Supply-side half of the insulating case of a three-pole 600 V circuit breaker; it carries the switching parts. Datum in mm: x from the centre pole (pitch 30), y toward the supply end from mid-length, z from the panel.
- Panel: M4 screws at x ±15, y 56.
- Load-side half: joins at y −19.5, hooked at x ±19.3.
- Cover: seam at z 43; screws at x ±39.4, y −14 and 21, and at x 0 and ±30, y 77, through this part into the wire shields.
- Crossbar: 10 mm journals on y −1, z 22.5.
- Mechanism: 28 wide; feet at z 36, screws at x ±18.8, y −11 and 20.
- Each pole: folded strap 12 × 3, y 22.5 to 69, lowest z 5.5, screwed at y 51.3; lug 17.6 × 15 at y 64, from z 13.5; arc chute, 21.7 wide with its hood, y 25.6 to 46.4; baffle 23.6 × 1 at y 47; wire shield 22.8 wide at y 82.
- Arc gas leaves at the supply end.
- Phase barriers: keyhole grooves, 2 mm wide and 3.4 at the bead, at x ±15 and ±45, y 77.
- 100,000 a year.

The part must insulate, stand arc gas and hold bearings in line, so I press it hot from BMC, open side up. Everything then drops in from above, but for the wire shields, which slide in from the supply end.

The centre room is 29.2 mm wide for the mechanism. The outer rooms start at x 24, which leaves walls about 9 mm thick between poles. These walls carry the half-round crossbar bearings, bored 10.2 mm, and the seats for the mechanism's feet. Pockets from the back, 24 mm deep, core them out between y 7 and 20. The rest of each wall stays solid, and the floor under the lugs is 12.5 mm thick, so the cure must be timed for these lumps.

Toward the supply end each pole has its own chute pocket, strap seat and lug pocket. Two ducts per pole, 5 × 8.4 mm, run under the lug to the end face and let the gas out. One slide forms them together with the shield windows. The other walls have 0.6° draft.

Pilot holes are 2.5 mm for 2.9 mm tapping screws, because the thermoset is brittle. Rebates along the seam take the cover's lips and lengthen the path to live metal.

The model, in build123d:

```python
"""Base."""

from math import radians, tan
from build123d import *

CUT = Mode.SUBTRACT
DRAFT = 0.6
WALL = 2
PLAY = 0.2
SLOPE = tan(radians(DRAFT))
WIDTH, END, PITCH = 90, 82, 30
POLES, WALLS, SIDES = (-PITCH, 0, PITCH), (-PITCH / 2, PITCH / 2), (-WIDTH / 2, WIDTH / 2)
SEAM = 43
BASE_SPLIT = -19.5
STEP_Y = 56
SOLE_Y = 50
MOUNT_D = 4.5
SPIGOT_D, SPIGOT_Z = 7.8, 38  # sleeves that carry the fixing screws across the seam
GROOVE_W, GROOVE_D, END_SCREW_Y = 2, 3.4, 77  # keyhole grooves for phase barriers
PILOT = 2.5
CLEAR = 3.2
MAIN_SCREWS = [(x, y) for x in (-39.4, 39.4) for y in (-14, 21)]
TIE_SCREWS = [(x, -21) for x in (-19.3, 19.3)]
FLOOR, ROOM_W, THICK_X, MECH_W, RIB_Y = 3, 24, 24, 29.2, 24
MAIN_LAPS = (42, 43.5, -9.5, 16.5), (41, 43.5, 25.8, 51.8), (17.5, 19, 25.8, 50), (24.3, 25.8, -19, 22.5), (42, 43.5, 54, 71.5)
LAP_Z = 39.2
PAD_Z = 19.5
STRAP_W = 12
STRAP_T = 3
LUG_Y = 64
LUG_W = 17.6
LUG_Z = (13.5, 41.5)
STRAP_WELL = 6.6
STRAP_SCREW_Y = 51.3
BULKHEAD = (52.2, 53.7)
SHIELD_W, SHIELD_L, TAB_W, TAB_Z, SILL, BRIDGE_Z = 22.8, 8.5, 9, 6.5, 13.2, 45.3
DUCT, DUCT_X, DUCT_Z = (5, 8.4), 9, 7.5
SHAFT = (-1, 22.5)
SHAFT_D = 10
LOOP_Y = (22.5, 46)
LOOP_Z = 5.5
CHUTE_W = 22
ARC_Y = 37.6
BAFFLE_W = 23.6
BAFFLE_Y = 47
BAFFLE_Z = 9
HOOD_Y = 25.6
FRAME_X = 12.5
EAR_Z, EAR_W, EAR_X, EAR_Y = 36, 7.5, 18.8, (-11, 20)
SEAT_Z = PAD_Z - STRAP_T


def drafted(sketch, zs, mode=Mode.ADD, plane=Plane.XY, edge=0):
    """Extrudes a sketch from level zs[0] to zs[1], narrowing by the draft; edge rounds the far rim."""
    solids = []
    for face in sketch.faces():
        solid = Solid.extrude(face, (0, 0, abs(zs[1] - zs[0])))
        solid = solid.draft(solid.faces().sort_by(Axis.Z)[1:-1], Plane.XY, DRAFT)
        if edge:
            solid = solid.fillet(edge, solid.edges().group_by(Axis.Z)[-1])
        solids.append(plane.offset(zs[0]) * (solid if zs[1] > zs[0] else solid.mirror(Plane.XY)))
    add(solids, mode=mode)


def block(width, ys, zs, xs=(0,), mode=Mode.ADD, r=0, **more):
    """Drafted blocks or pockets, centred on each of xs."""
    with BuildSketch() as plan:
        with Locations([(x, sum(ys) / 2) for x in xs]):
            Rectangle(width, abs(ys[1] - ys[0]))
        if r:
            fillet(plan.vertices(), r)
    drafted(plan.sketch, zs, mode, **more)


def peg(d, places, zs, mode=Mode.ADD, **more):
    """Drafted bosses or wells."""
    with BuildSketch() as plan:
        with Locations(places):
            Circle(d / 2)
    drafted(plan.sketch, zs, mode, **more)


def rod(d, places, zs, mode=Mode.ADD, plane=Plane.XY):
    """Plain cylinders or holes."""
    with BuildSketch(plane.offset(zs[0])) as plan:
        with Locations(places):
            Circle(d / 2)
    extrude(plan.sketch, zs[1] - zs[0], mode=mode)


def outline(*corners, mirrored=False, mode=Mode.ADD):
    """A polygon of (u, v) or (u, v, radius) corners; mirrored adds its other half."""
    if mirrored:
        corners += tuple((-u, *rest) for u, *rest in reversed(corners) if u)
    face = Face(Wire.make_polygon([c[:2] for c in corners]))
    for u, v, *r in corners:
        if r:
            face = face.fillet_2d(r[0], [face.vertices().sort_by_distance((u, v))[0]])
    add(face if face.normal_at().Z > 0 else -face, mode=mode)


def case(ys, zs, edge=0):
    """A slab of the case, grooved for phase barriers at its terminal end, ys[1]."""
    e = ys[1] / END
    block(WIDTH, ys, zs, edge=edge)
    wider = 2 * SLOPE * abs(zs[1] - zs[0])
    block(GROOVE_W + wider, (e * END_SCREW_Y, e * (END + 1)), zs[::-1], WALLS + SIDES, CUT)
    peg(GROOVE_D + wider, [(x, e * END_SCREW_Y) for x in WALLS + SIDES], zs[::-1], CUT)


def shield_outline(gap=0):
    half, tab, low = SHIELD_W / 2 + gap, TAB_W / 2 + gap, SILL + PLAY - gap
    outline((tab, TAB_Z - gap, 0.5), (tab, low, 0.5), (half, low, 0.5), (half, SEAM + PLAY, 2 + gap), mirrored=True)


def end_openings(e):
    """Shield windows and ducts in the end e; at the line end the ducts run through and vent the arc."""
    with BuildPart() as cores:
        with BuildSketch() as windows:
            with Locations([(x, 0) for x in POLES]):
                shield_outline(PLAY)
        drafted(windows.sketch, (-e * END, -e * (END - SHIELD_L)), plane=Plane.XZ)
        block(DUCT[0], (DUCT_Z - DUCT[1] / 2, DUCT_Z + DUCT[1] / 2), (-e * END, -e * (BAFFLE_Y + WALL if e > 0 else LUG_Y)),
              [x + s * DUCT_X for x in POLES for s in (-1, 1)], r=0.6, plane=Plane.XZ)
    return cores.part


def terminal_base(e):
    """Lug pockets, strap seats, shield windows and fixing holes in the end e of a base."""
    mounts = [(x, e * STEP_Y) for x in WALLS]
    block(WIDTH - 5, (e * (END - SHIELD_L), e * END), (SEAM, BRIDGE_Z))
    block(GROOVE_W + 0.1, (e * END_SCREW_Y, e * (END + 1)), (BRIDGE_Z, SEAM), WALLS, CUT)
    peg(GROOVE_D + 0.1, [(x, e * END_SCREW_Y) for x in WALLS], (BRIDGE_Z, SEAM), CUT)
    block(WIDTH + 2, (e * SOLE_Y, e * (END + 1)), (0, 1), mode=CUT)
    peg(7.5, mounts, (1, 0))
    block(8, (e * 62.5, e * 76.5), (1, 0), POLES, r=1)
    block(LUG_W + 0.9, (e * BULKHEAD[1], e * (END - SHIELD_L + 0.4)), (BRIDGE_Z, LUG_Z[0]), POLES, CUT)
    block(STRAP_W + 0.8, (e * (STRAP_SCREW_Y - 3.5), e * STEP_Y), (SEAM, SEAT_Z), POLES, CUT)
    block(STRAP_W, (e * (STRAP_SCREW_Y - 3), e * STEP_Y), (FLOOR, SEAT_Z), POLES)
    peg(PILOT + 0.1, [(x, e * STRAP_SCREW_Y) for x in POLES], (SEAT_Z, 5.5), CUT)
    peg(STRAP_WELL, [(x, e * LUG_Y) for x in POLES], (LUG_Z[0], LUG_Z[0] - 2.2), CUT)
    add(end_openings(e), mode=CUT)
    rod(CLEAR, [(x, e * END_SCREW_Y) for x in POLES], (SEAM, BRIDGE_Z), CUT)
    peg(MOUNT_D + 2 * SLOPE * SEAM, mounts, (SEAM, 0), CUT)
    peg(SPIGOT_D + 2 * PLAY, mounts, (SEAM, SPIGOT_Z - 0.3), CUT)
    block(2, (e * 61, e * 71), (SEAM, SEAM - 3), WALLS, CUT)


def dovetails(gap, mode):
    with BuildSketch() as plan:
        with Locations([(x, BASE_SPLIT) for x, y in TIE_SCREWS]):
            outline((1.8 + gap, -1), (3.3 + gap, 3 + gap, 0.6), mirrored=True)
    drafted(plan.sketch, (SEAM, 15), mode)


def laps(runs, gap=0, mode=Mode.ADD):
    """Lips of a cover, or their rebates in a base."""
    for x0, x1, y0, y1 in runs:
        block(x1 - x0 + 2 * gap, (y0 - gap, y1 + gap), (SEAM, LAP_Z - gap), (-(x0 + x1) / 2, (x0 + x1) / 2), mode)


with BuildPart() as part:
    case((BASE_SPLIT - 2, END), (SEAM, 0))
    block(WIDTH + 4, (BASE_SPLIT - 5, BASE_SPLIT), (SEAM, 0), mode=CUT)  # leans as the load-side half does
    # Pole chambers
    outer = PITCH + ROOM_W / 2
    block(MECH_W, (BASE_SPLIT - 3, RIB_Y), (SEAM, FLOOR), mode=CUT, r=1)
    block(outer - THICK_X, (BASE_SPLIT - 3, RIB_Y), (SEAM, FLOOR), [s * (outer + THICK_X) / 2 for s in (-1, 1)], CUT, r=1)
    for x, y in MAIN_SCREWS:
        block(8, (y - 4.2, y + 4.2), (FLOOR, SEAM), [x * 1.02])
    block(STRAP_W + 1.2, (LOOP_Y[0] - 0.8, ARC_Y), (SEAM, LOOP_Z), POLES, CUT)
    block(2 * FRAME_X, (RIB_Y - 1, HOOD_Y + 0.1), (SEAM, EAR_Z + 2.5), mode=CUT)
    block(CHUTE_W, (HOOD_Y - PLAY, BULKHEAD[0]), (SEAM, LOOP_Z), POLES, CUT)
    block(BAFFLE_W + 1, (BAFFLE_Y - 1, BAFFLE_Y + 1), (SEAM, BAFFLE_Z), POLES, CUT)
    # Crossbar bearings and seats of the side frames
    seat = (SHAFT_D + PLAY) / 2
    with BuildSketch(Plane.YZ):
        with Locations(SHAFT):
            Circle(seat)
            outline((seat, 0), (seat + SLOPE * 25, 25), mirrored=True)
    extrude(amount=PITCH, both=True, mode=CUT)
    block(2 * EAR_X + 7, (EAR_Y[0] - EAR_W / 2 - 0.4, EAR_Y[1] + EAR_W / 2 + 0.4), (SEAM, EAR_Z), mode=CUT, r=2)
    rod(PILOT, [(s * EAR_X, y) for s in (-1, 1) for y in EAR_Y], (EAR_Z, EAR_Z - 9), CUT)
    rod(PILOT, MAIN_SCREWS, (SEAM, SEAM - 8), CUT)
    block(5, (7, 20), (0, 24), (-EAR_X, EAR_X), CUT, r=1.5)
    laps(MAIN_LAPS, PLAY, CUT)
    dovetails(0.1, CUT)
    terminal_base(1)

result = part.part
```
